Inner half of a toy robot's right thigh. A crank in the pelvis swings the leg through it. The datum is the hip's axis on the leg's middle plane: up, back, and inward toward the pelvis.

- Hip journal: 15.4 mm across. A lug on it, 6.8 mm high, reaches 16.1 mm back; the thigh turns 6° each way round both.
- Crank pin: 6 mm across, circling at 2.1 mm radius about a point 20 mm up. It must swing the leg, not lift it. Force to design for: 33 N.
- Pelvis side: 17 mm inward. Round journal and lug, the hip axle's plate stands 0.5 mm proud of it.
- On the middle plane run a rod, 4.6 × 3 mm, 5.3 mm back, and a link, 5 × 3 mm, 13 mm back. With the leg off, both must stay in line.
- Below, the shank's neck, 27 × 14 mm, from 9 mm ahead to 18 mm back, enters at 53 mm down, with a flange 19 mm thick from 50.9 mm down.
- The outer half clamps at back/up −10/−35, −10.5/15 and 12/15.
- 60,000 a year; children refit the leg.

The pin's circle has to be split into its two motions. An upright slot, 6.15 mm wide and 4.6 mm between its end centres, passes the fore-and-aft part to the leg and lets the pin rise and fall freely. The wall is thickened toward the middle plane there, so that 33 N bears on nearly 3 mm of length, about 2 MPa.

Round the hip, a 15.5 mm bore runs on the journal. It opens backward into a keyhole that widens toward the rear, which gives the lug room for its tilt.

A rib 32 mm below the hip has two open notches, 5.1 and 5.5 mm wide. They comb rod and link while the leg is off. The bottom wall is notched for the shank's neck and traps its flange when the halves close.

The skin at the hip is 16.2 mm deep, 0.8 mm clear of the pelvis and 0.3 mm clear of the axle's plate. All openings face the pull, so an ABS moulding with 2 mm walls needs no side core.

The part in FreeCAD (millimetres):

```python
"""Right thigh inner. X runs back from the hip's axis, Y up from the floor, with that axis at 176, and Z inward from the leg's middle plane."""

import math
import FreeCAD as App
import Part
from FreeCAD import Vector

WALL = 2.0
RIB = 1.2
DRAFT = 1.0  # degrees, on walls
CORE_DRAFT = 0.6  # degrees, on ribs, bosses and bores
GAP = 0.2  # between moulded faces that pass each other
DEEP = 80  # beyond every shell
CLEAR_D = 2.9
BOSS_D = 5.0
WELL_D = 5.6
SPIGOT = 1.0
SEAT = SPIGOT + 1.6  # a shell screw's head bears this far from the parting
HIP_Z = 176
CRANK_Z, THROW = 196, 2.1
LINK_Y = 13  # the parallel link runs this far behind the leg's axis
CRANK_AT = (0, CRANK_Z)
CRANK_PIN_D = 6
STUB_ROOT = 15.4
LUG_HIGH = 6.8
COMB_Z, ANKLE_STOP = 144, 7.5  # with the leg off, the comb keeps rod and link in line, and the ankle's stops keep the link's eye within 1.7 of its pin
THIGH_SCREWS = [(-10, 141), (-10.5, 191), (12, 191)]
THIGH_END = 123
ROD_THICK = 3
ROD_Y = 5.3
ROD_WIDE = 4.6
LINK_WIDE = 5


def slope(degrees):
    return math.tan(math.radians(degrees))


def oblong(x0, x1, y0, y1):
    return ((x0, y0), (x1, y0), (x1, y1), (x0, y1))


def inset(points, by):
    """The outline with each side moved in by that much."""
    way = math.copysign(1, sum(a[0] * b[1] - b[0] * a[1] for a, b in zip(points, (*points[1:], points[0]))))
    moved = []
    for before, here, after in zip((points[-1], *points), points, (*points[1:], points[0])):
        n, m = (Vector(a[1] - b[1], b[0] - a[0], 0).normalize() * way for a, b in ((before, here), (here, after)))
        step = (n + m) * (by / (1 + n.dot(m)))
        moved.append((here[0] + step.x, here[1] + step.y))
    return tuple(moved)


def stroke(*line, wide=1.1):
    """The outline of a band along a line of points."""
    ways = [Vector(a[1] - b[1], b[0] - a[0], 0).normalize() for a, b in zip(line, line[1:])]
    steps = [(n + m) * (wide / 2 / (1 + n.dot(m))) for n, m in zip([ways[0], *ways], [*ways, ways[-1]])]
    left, right = ([(p[0] + side * s.x, p[1] + side * s.y) for p, s in zip(line, steps)] for side in (1, -1))
    return (*left, *reversed(right))


def prism(points, z0, z1, draft):
    """The outline at z0, drawn to z1; it narrows by the draft, or widens by a negative one."""
    low = [Vector(x, y, z0) for x, y in points]
    high = [Vector(x, y, z1) for x, y in inset(points, abs(z1 - z0) * slope(draft))]
    sides = [[low[k - 1], low[k], high[k], high[k - 1]] for k in range(len(low))]
    shell = Part.Shell([Part.Face(Part.makePolygon([*corners, corners[0]])) for corners in (low[::-1], high, *sides)])
    solid = Part.Solid(shell)
    return solid if solid.Volume > 0 else Part.Solid(shell.reversed())


def post(at, d, z0, z1, draft=0.0):
    """A round post or hole along Z, d across at z0; it narrows to z1 by the draft."""
    base, long = Vector(*at, z0), z1 - z0
    if draft:
        return Part.makeCone(d / 2, d / 2 - long * slope(draft), long, base)
    return Part.makeCylinder(d / 2, long, base)


def slotted(at, wide, long, z0, z1):
    """A slot along Y, long between its centres."""
    x, r = at[0], wide / 2
    low, high = at[1] - long / 2, at[1] + long / 2
    edges = [
        Part.Arc(Vector(x + r, high, z0), Vector(x, high + r, z0), Vector(x - r, high, z0)).toShape(),
        Part.makeLine(Vector(x - r, high, z0), Vector(x - r, low, z0)),
        Part.Arc(Vector(x - r, low, z0), Vector(x, low - r, z0), Vector(x + r, low, z0)).toShape(),
        Part.makeLine(Vector(x + r, low, z0), Vector(x + r, high, z0)),
    ]
    return Part.Face(Part.Wire(edges)).extrude(Vector(0, 0, z1 - z0))


def turned(profile, at):
    """A solid of revolution from (radius, length) points."""
    points = [Vector(at[0] + r, at[1], z) for r, z in profile]
    face = Part.Face(Part.makePolygon([*points, points[0]]))
    return face.revolve(Vector(*at, 0), Vector(0, 0, 1), 360)


def notch(outline, high):
    """A gap in a rim or rib, open toward the parting."""
    return prism(outline, -2, high, DRAFT)


def curve_through(rows, count=240):
    """Fine rows on curves that pass through the given ones and never overshoot them."""
    steps = [math.hypot(b[0] - a[0], max(abs(v - u) for u, v in zip(a[1:4], b[1:4]))) for a, b in zip(rows, rows[1:])]
    rates = [[(v - u) / h for u, v in zip(a, b)] for a, b, h in zip(rows, rows[1:], steps)]
    slopes = [rates[0], *([2 * p * q / (p + q) if p * q > 0 else 0 for p, q in zip(a, b)] for a, b in zip(rates, rates[1:])), rates[-1]]
    starts, fine = [0], []
    for step in steps:
        starts.append(starts[-1] + step)
    for i in range(count + 1):
        s = starts[-1] * i / count
        k = max(j for j in range(len(steps)) if starts[j] <= s)
        t, h = (s - starts[k]) / steps[k], steps[k]
        fine.append([(1 + 2 * t) * (1 - t) ** 2 * a + t * (1 - t) ** 2 * h * p + t * t * (3 - 2 * t) * b + t * t * (t - 1) * h * q
                     for a, b, p, q in zip(rows[k], rows[k + 1], slopes[k], slopes[k + 1])])
    return fine


def lofted(rows, wall=0.0, sections=25):
    """A smooth half body along Y through rows (y, x0, x1, height, fullness); fullness 0.55 is an ellipse, 1 nearly square."""
    fine = curve_through(rows)
    if wall:  # the outlines move square to themselves
        first, last, pick = fine[0][0], fine[-1][0], min if wall > 0 else max
        outer, fine = fine, []
        for row in outer:
            y = first + wall + (row[0] - first) * (1 - 2 * wall / (last - first))
            near = [(r, math.copysign(math.sqrt(max(wall**2 - (r[0] - y) ** 2, 0)), wall)) for r in outer if abs(r[0] - y) <= abs(wall) + 1e-6]
            fine.append([y, -pick(-r[1] - w for r, w in near), pick(r[2] - w for r, w in near), pick(r[3] - w for r, w in near), row[4]])
    wires, foot = [], -0.5 if wall else 0
    for k in range(sections):
        y, x0, x1, high, full = fine[k * (len(fine) - 1) // (sections - 1)]
        lean, rise = slope(1.5) * (1 - 2 * k / (sections - 1)), full * (high - foot)
        start, crown, end = Vector(x0, y, foot), Vector((x0 + x1) / 2, y + lean * (high - foot), high), Vector(x1, y, foot)
        across = Vector(0.5 * full * (x1 - x0), 0, 0)
        poles = [start, start + Vector(slope(2), lean, 1) * rise, crown - across, crown + across, end - Vector(slope(2), -lean, -1) * rise, end]
        curve = Part.BSplineCurve()
        curve.buildFromPolesMultsKnots(poles, [4, 2, 4], [0, 1, 2], False, 3)
        wires.append(Part.Wire([curve.toShape(), Part.makeLine(end, start)]))
    return Part.makeLoft(wires, True, False, False, 8)


def column(outline, z0, z1, draft):
    """A prism with draft, which has its outline halfway up."""
    return prism(inset(outline, -(z1 - z0) / 2 * slope(draft)), z0, z1, draft)


def top_of(rows):
    return lofted(rows).BoundBox.ZMax + 3.5


def raised(rows, outlines, high):
    """Panels that stand that high on a skin."""
    skin, top = lofted(rows, -high), top_of(rows)
    return [s for outline in outlines for s in skin.common(column(outline, 0, top, CORE_DRAFT)).Solids]


def sunk(rows, outlines, deep):
    """What panels or lines that deep take out of a skin."""
    skin, top = lofted(rows, deep), top_of(rows)
    return [s for outline in outlines for s in column(outline, -0.2, top, -CORE_DRAFT).cut(skin).Solids]


def windows(outlines, level):
    """Openings that have their outlines at that level, and widen outward."""
    return [column(outline, level - 40, level + 40, -CORE_DRAFT) for outline in outlines]


def room(rows, *kept, wall=WALL):
    """The hollow of the skin, less the bosses and ribs that stand in it."""
    return lofted(rows, wall).cut(list(kept))


def well_walls(spots):
    return [post(at, WELL_D + 2 * RIB, -1, DEEP, -CORE_DRAFT) for at in spots]


def wells(spots):
    """Pockets for the screws' heads, with a socket for the other half's spigot."""
    socket, clear, well = (BOSS_D - 0.2) / 2, CLEAR_D / 2, WELL_D / 2
    profile = [(0, -1), (socket + 0.3, -1), (socket + 0.3, 0), (socket, 0.3), (socket, SPIGOT), (clear, SPIGOT), (clear, SEAT), (well, SEAT), (well + DEEP * slope(CORE_DRAFT), DEEP), (0, DEEP)]
    return [turned(profile, at) for at in spots]


def rib(x0, x1, y0, y1, foot=-1, top=DEEP):
    """A rib in a shell's hollow, that thick at its free edge."""
    return prism(oblong(x0, x1, y0, y1), foot, top, -CORE_DRAFT)


THIGH_SIDES = ((THIGH_END, -16, 21.5), (134, -20, 22), (148, -22, 23), (160, -22, 23), (HIP_Z, -21, 22), (194, -18, 20), (202, -15.5, 16.5), (207, -9, 9))
THIGH_IN = [(*side, h, k) for side, (h, k) in zip(THIGH_SIDES, ((16, 0.7), (18.5, 0.68), (19.5, 0.7), (16.3, 0.85), (16.2, 0.95), (16.2, 0.95), (15.5, 0.9), (13, 0.85)))]
THIGH_LINES = [stroke((3, 161), (-14.5, 136), (-5, 125.5)), stroke((6, 159), (-11, 136.5), (-2.5, 126.5)), ((-26, 174), (-18, 156), (-16.5, 141), (-19.5, 131), (-26, 131))]
THIGH_NUB = ((-4.2, -1.5), (4.2, -1.5), (4.2, 1.5), (3, 3.4), (1.2, 4.2), (-1.2, 4.2), (-3, 3.4), (-4.2, 1.5))
THIGH_RIBS = [((y, z), (19, z + 5), (19, z + 7.4), (y + 1.2, z + 2)) for y, z in ((-3, 129.5), (-7, 135), (-3.5, 141.5), (1, 148))]


def knee_neck(more=0.0):
    return oblong(-9 - more, 18 + more, THIGH_END - 4, THIGH_END + 4)


def thigh_shell(rows, *inside):
    comb = [notch(oblong(y - wide / 2 - GAP, y + wide / 2 + GAP, COMB_Z - 2, COMB_Z + 4), ROD_THICK / 2 + GAP) for y, wide in ((ROD_Y, ROD_WIDE + 0.1), (LINK_Y, LINK_WIDE + 0.1))]
    thigh = lofted(rows).fuse(raised(rows, THIGH_RIBS, 0.8)).removeSplitter()
    for groove in sunk(rows, [*THIGH_LINES, oblong(-25, 25, 194.4, 195.5)], 0.45):
        thigh = thigh.cut(groove)
    thigh = thigh.cut(room(rows, rib(0, 30, COMB_Z, COMB_Z + RIB), *inside))
    return thigh.cut([notch(knee_neck(0.1), 7.1), *comb])


def make_right_thigh_inner():
    """The crank's pin runs in the slot, and swings the leg. The keyhole round the hip takes the axle's lug."""
    top, half = THIGH_SIDES[-1][0], LUG_HIGH / 2 + LINK_Y * slope(ANKLE_STOP)
    keyhole = ((4, 0.6 - half), (LINK_Y + 1.6, -half), (LINK_Y + 3.9, 2.2 - half), (LINK_Y + 3.9, half - 2.2), (LINK_Y + 1.6, half), (4, half - 0.6))
    thigh = thigh_shell(THIGH_IN, *well_walls(THIGH_SCREWS), slotted(CRANK_AT, CRANK_PIN_D + 3, 2 * THROW, 13.3, DEEP))
    thigh = thigh.fuse([prism([(x, top + up) for x, up in THIGH_NUB], 8, 12.4, DRAFT), prism(oblong(-4, 4, top - 1, top + 0.25), 8, 0, CORE_DRAFT)])
    thigh = thigh.removeSplitter()
    thigh = thigh.cut([post((0, HIP_Z), STUB_ROOT + 0.1, 0, DEEP), slotted(CRANK_AT, CRANK_PIN_D + 0.15, 2 * THROW + 0.4, 0, DEEP), *windows([[(y, HIP_Z + z) for y, z in keyhole]], 14), *wells(THIGH_SCREWS)])
    return thigh.removeSplitter()


result = make_right_thigh_inner()
Part.show(result)
```
